Where two 3 mm ABS half shells of a robot's body meet in an upright seam, this part keeps their faces flush. It belongs to one shell and reaches behind the other, which slides on level, square to the seam, and must find its way by itself. The datum is the seam on the shells' inner face, which curves in plan to a radius of 531 mm. The other shell carries the same part pointing the opposite way, with its middle 12 mm higher or lower, so each may be at most 11 mm high. Somebody may push on the shell beside the seam with 75 N. A year's output takes 7,200.

The part has to be cemented to ABS, and its working shape lies in one plane, so I have it routed from 9.53 mm ABS sheet and set it on edge. A laser would melt and char ABS this thick, and the fumes hold hydrogen cyanide. The sheet's thickness becomes its height and leaves 2.5 mm to its opposite number.

It is 44 mm long: 30 mm for the bond and 14 mm behind the other shell. Its outer edge follows the 531 mm curve, 0.1 mm inside the shells' face, so that the joint is thin and the seam flush. The last 5 mm are bevelled back by about 3 mm, which leads the second shell on.

At the seam it is 5.9 mm thick. A push of 75 N where the bevel begins, 9 mm out, gives 0.68 N m on 55 mm³: 12 MPa, which ABS carries.

CAD program (build123d, mm):

```python
"""Seam tongue. A pair, one on each panel, keeps a side seam flush both ways"""

import math
from build123d import *

WIDTH = 535
CROWN_R = 535
WALL = 3  # formed ABS
BODY_IN = 1
TONGUE_T = 6
TONGUE_ROOT = 30
TONGUE_LAP = 14
RIB_T = LINK_T = 9.53
SIDE_CENTRE = Vector(WIDTH / 2 - CROWN_R, 0)


def rounded(corners):
    """A face from corners (x, y) or (x, y, radius)."""
    points, turns = [Vector(tuple(c)[:2]) for c in corners], []
    for a, b, c, corner in zip(points[-1:] + points, points, points[1:] + points, corners):
        radius = corner[2] if isinstance(corner, tuple) and len(corner) > 2 else 0
        u, v = (a - b).normalized(), (c - b).normalized()
        half = math.radians(u.get_angle(v)) / 2
        turns.append([b + u * (radius / math.tan(half)), b + (u + v).normalized() * (radius / math.sin(half) - radius), b + v * (radius / math.tan(half))] if radius else [b])
    edges = []
    for turn, following in zip(turns, turns[1:] + turns):
        edges += [Edge.make_three_point_arc(*turn)] if len(turn) > 1 else []
        edges += [Edge.make_line(turn[-1], following[0])] if (turn[-1] - following[0]).length > 1e-6 else []
    face = Face(Wire(edges))
    return face if face.normal_at().Z > 0 else rounded(corners[::-1])


SEAM_X = WIDTH / 2 - BODY_IN - WALL  # from the robot's middle to the shells' inner face at the seam, where the robot's side isn't hollowed


def tongue():
    """About the right side seam. Bonded to one shell, it laps behind the other with a bevelled end."""
    with BuildSketch() as plan:
        add(rounded([(-TONGUE_T, -TONGUE_ROOT), (1, -TONGUE_ROOT), (1, TONGUE_LAP / 2), (-TONGUE_T / 2, TONGUE_LAP), (-TONGUE_T, TONGUE_LAP)]))
        with Locations((SIDE_CENTRE.X - SEAM_X - 0.1, 0)):
            Circle(SEAM_X - SIDE_CENTRE.X, mode=Mode.INTERSECT)
    return plan.sketch


with BuildPart() as block:
    extrude(tongue(), RIB_T / 2, both=True)

result = block.part
```
